This part joins a sheet-metal fan wheel to its motor's shaft, inside a benchtop chiller. Take the wheel's rear face as zero and measure towards the motor.
- The wheel is 1.2 mm thick, with a 14.2 mm centre hole and three holes for 3 mm rivets on a 32 mm circle. The rivet heads are 5.2 mm across.
- The shaft is 8 mm in diameter and ends level with the wheel's front face. It has a flat 3.2 mm from its axis, which runs to 22.8 mm.
- The motor's housing begins at 42.8 mm.
- The motor gives 16 W at 1,550 rpm, so the torque is 16 / 162 = 0.1 N·m.
- The wheel must run true, must not work loose, and must come off the shaft for service.
- Air is warm and dusty. Plan for 3,000 a year.

Running true matters more here than strength. At 0.1 N·m the three rivets share only 0.1 / 0.016 = 6 N. So I turn the hub from aluminium bar, with bore, spigot and seat all concentric.

The bore is 8.02 mm, a close sliding fit on the shaft. A 14 mm spigot, 1.2 mm long, centres the wheel and ends flush with its front. Behind it a 42 mm flange, 3 mm thick, backs the wheel and takes the rivets.

The barrel is 22 mm across. That leaves 2.4 mm between it and the rivet heads, and gives a wall 7 mm thick for the thread of an M5 set screw. The screw stands 11 mm from the seat, well within the shaft's flat. It presses on that flat, so the wheel can't slip round, and thread lock keeps it in. Loosening one screw frees the wheel. The hub ends at 17.5 mm, 25 mm short of the motor.

CAD program (build123d, mm):

```python
"""Fan hub."""

from build123d import *

X = Vector(1, 0, 0)
Z = Vector(0, 0, 1)
CUT = Mode.SUBTRACT
UP = (Align.CENTER, Align.CENTER, Align.MIN)
T = 1.2
FAN_SHAFT = 8
HUB_D = 22
SET_Z = 11
RIVET_HOLE = 3.1
RIVETS = [(X * 16).rotate(Axis.Z, 120 * k) for k in range(3)]


def toward(at, way, x=None):
    return Location(Plane(Vector(at), x_dir=x, z_dir=Vector(way)))


def rods(d, length, way, *places, mode=Mode.ADD):
    with Locations(*[toward(p, way) for p in places]):
        Cylinder(d / 2, length, align=UP, mode=mode)


def holes(d, depth, way, *places):
    rods(d, depth, way, *places, mode=CUT)


def turned(*profile, mode=Mode.ADD):
    """A round body from its (diameter, z) corners."""
    with BuildSketch(Plane.XZ) as s:
        Polygon(*[(d / 2, z) for d, z in profile], align=None)
    revolve(s.sketch, Axis.Z, mode=mode)


with BuildPart() as p:
    turned((FAN_SHAFT + 0.02, -T), (14, -T), (14, 0), (42, 0), (42, 3), (HUB_D, 3), (HUB_D, 17), (HUB_D - 1, 17.5), (FAN_SHAFT + 0.02, 17.5))
    holes(RIVET_HOLE, 3, Z, *RIVETS)
    holes(5, HUB_D / 2, X, Z * SET_Z)  # the set screw goes in with thread lock

result = p.part
```
